The swinging wheel arms of a tracked vehicle turn on greased bushes. Their hubs are open at the outer end.
- Close the hub, whose flat end face is a ring from 50 to 88 across.
- Use its three M4 threads, 8 deep, on a 68 mm circle.
- The fixed pivot's end lies 1.7 below that face and must not be touched as the arm swings.
- Grease is pumped in from outside through a standard M6 nipple with a 5.5 mm threaded shank. It leaves at the hub's far end.
- Mud, stones and washing down; 800 a year.

The cap has two jobs: keep dirt out, and carry the nipple. A flat disc is enough for both, because the pivot's end already lies below the hub's face.

Its thickness comes from the nipple. At 5 mm, M6 has five turns, and the 5.5 mm shank comes through by only 0.5, which leaves 1.2 to the pivot. The nipple sits in the centre, so grease enters on the axis.

The disc is 88 across, flush with the hub, with a 1.5 mm chamfer on its outer edge. Three 4.5 mm holes take M4 × 12 button screws, which get 7 mm of thread. I turn it from 6061 bar, part it off, drill and tap it, then paint it; the load is too small to call for steel.

The model, in FreeCAD:

```python
"""Pivot cap."""

import math
import FreeCAD as App
import Part
from FreeCAD import Vector

PIVOT_CAP_D = 88
CAP_SCREWS = 3
PIVOT_CAP_PCD = 68
PIVOT_CAP_T = 5
CLEAR = {3: 3.4, 4: 4.5, 5: 5.5, 6: 6.6, 8: 9, 10: 11, 12: 13.5, 16: 18}
UP = Vector(0, 0, 1)


def polar(length, angle):
    return length * math.cos(math.radians(angle)), length * math.sin(math.radians(angle))


def ring(pcd, count, start=0, span=360):
    return [polar(pcd / 2, start + k * span / count) for k in range(count)]


def level(points, z):
    return [Vector(x, y, z) for x, y in points]


def drill(shape, points, way, d, depth):
    return shape.cut([Part.makeCylinder(d / 2, depth, p, way) for p in points])


def pivot_cap_blank():
    disc = Part.makeCylinder(PIVOT_CAP_D / 2, PIVOT_CAP_T)
    rim = [e for e in disc.Edges if abs(e.CenterOfMass.z - PIVOT_CAP_T) < 1e-6]
    return disc.makeChamfer(1.5, rim)


part = pivot_cap_blank()
part = drill(part, level(ring(PIVOT_CAP_PCD, CAP_SCREWS, 90), 0), UP, CLEAR[4], PIVOT_CAP_T)
part = drill(part, [Vector(0, 0, 0)], UP, 6, PIVOT_CAP_T)  # grease goes in here, and out at the hub's far end

result = part
Part.show(result)
```
